- Four of these hold one end of a granule feeder's base plate above an extruder's gear case. Longer legs carry the other end, and the plate must lie flat on all of them.
- Datum: the iron gear case's machined top; z up.
- The steel base plate's underside is at z 9.
- An M6 screw passes down through the plate and each support into the case, tightened to 10 N m, about 8 kN.
- Around each screw's axis a radius of 14 mm is free; beyond it are other threaded holes in the plate.
- The gearbox vibrates; granules and dust fall about.
- 160 a year.

The screw clamps the plate to the case, so all that is needed between them is a ring that does not settle. It is turned from stainless bar and left bare: paint on its faces would creep under the clamping force, and the screw would loosen with the vibration.

The length is 9 mm, the distance from case to plate. Both faces are turned square, and the four rings of a feeder are kept within 0.05 mm of one another in length. The longer legs stand on a lower face, so they are fitted last: with the plate screwed to the rings alone, the gap at each leg is measured, and the leg is turned to it within 0.05 mm. The plate is then not bent as it is screwed down on all of them.

The 6.6 mm bore clears the M6 screw. The outside is 16 mm, which leaves a seat of 167 mm²; 8 kN on it is 48 N/mm², low enough for the iron case and the steel plate. It also stays well inside the free radius of 14 mm.

CAD program (CadQuery, mm):

```python
"""Feeder spacer."""

import cadquery as cq

CLEAR = {3: 3.4, 4: 4.5, 5: 5.5, 6: 6.6, 8: 9, 10: 11, 12: 13.5}  # ISO 273, medium

HIGH_Z = 775
PAD_T = 10
MOTOR_H = 132
AXIS_Z = HIGH_Z + PAD_T + MOTOR_H
CASE_TOP = 100
FEEDER_TOP = 1036
FEEDER_PLATE_T = 10


def make_ring(bore, d, high):
    """A plain ring that stands on z = 0."""
    return cq.Workplane("XY").circle(d / 2).circle(bore / 2).extrude(high)


result = make_ring(CLEAR[6], 16, FEEDER_TOP - FEEDER_PLATE_T - AXIS_Z - CASE_TOP)
```
